This closes the lower end of a greased steering bearing and carries, dead centre, a 10 mm spigot of a stem whose far end bears an angle sensor's magnet. It turns with the housing. Datum is the housing's flat underside, with a 99.96 mm bore that has a 2 mm chamfer for a 1.5 mm O-ring, and three M5 threads on a 115 mm circle. Inside, a nut of 85 mm diameter reaches 8 mm below the datum and the spindle's end 9 mm; the bearing's cage needs the bore free from 4 mm above the datum. A tyre runs beneath, so at most 20 mm may stand out. Grease pressure stays under 0.3 bar. Mud outside; eight a year.

Centring comes first, since the magnet must stand on the steering axis. A spigot of 99.8 mm enters the 99.96 mm bore, so the cap can sit at most 0.08 mm off, and the 10 mm hole for the stem is reamed on the same axis. Turning gives both; for eight a year no tool would pay.

The spigot is only 4 mm high, to leave the cage its room. A bowl 88 mm wide inside passes the 85 mm nut, and its floor lies 10 mm below the datum, 1 mm clear of the spindle. With a 5 mm floor the cap stands out by 15 mm. The floor's thickness also gives the stem's spigot its glued length.

The flange is 128 mm across and 5 mm thick, with three 5.5 mm holes, and presses the O-ring into the bore's chamfer. Grease at 0.3 bar pushes with about 240 N, little for three M5 screws. Aluminium 6061 stands the mud unpainted.

The part in CadQuery (millimetres):

```python
"""Sensor cap."""

import cadquery as cq

CLEAR = {3: 3.4, 4: 4.5, 5: 5.5, 6: 6.6, 8: 9, 10: 11, 12: 13.5, 14: 15.5, 16: 17.5}
TAPER_OD = 100
TAPER_C = 17.5
CAGE_ROOM = 5.5
CUP_Z = (739, 753)  # backs of the two bearings' outer rings, above the ground; so is CROWN_Z, the housing's underside, which is z = 0 of the part
CROWN_Z = 712
HUBCAP_D, HUBCAP_T, HUBCAP_BOWL, HUBCAP_IN, HUBCAP_DEEP, HUBCAP_FLOOR = 128, 5, 96, 88, 15, 5
HUBCAP_SPIGOT = CUP_Z[0] - TAPER_C - CAGE_ROOM - CROWN_Z
HUBCAP_PCD = 115
STEM_SPIGOT = 10

r, bowl, room, spigot = HUBCAP_D / 2, HUBCAP_BOWL / 2, HUBCAP_IN / 2, TAPER_OD / 2 - 0.1
cap = (
    cq.Workplane("XZ")
    .polyline([
        (0, -HUBCAP_DEEP), (bowl - 2, -HUBCAP_DEEP), (bowl, 2 - HUBCAP_DEEP), (bowl, -HUBCAP_T),
        (r, -HUBCAP_T), (r, 0), (spigot, 0), (spigot, HUBCAP_SPIGOT - 0.5), (spigot - 0.5, HUBCAP_SPIGOT),
        (room, HUBCAP_SPIGOT), (room, HUBCAP_FLOOR - HUBCAP_DEEP), (0, HUBCAP_FLOOR - HUBCAP_DEEP),
    ])
    .close()
    .revolve(360, (0, 0, 0), (0, 1, 0))
    .copyWorkplane(cq.Workplane("XY", origin=(0, 0, HUBCAP_SPIGOT)))
    .polarArray(HUBCAP_PCD / 2, 30, 360, 3)
    .hole(CLEAR[5])
    .pushPoints([(0, 0)])
    .hole(STEM_SPIGOT)
)

result = cap
```
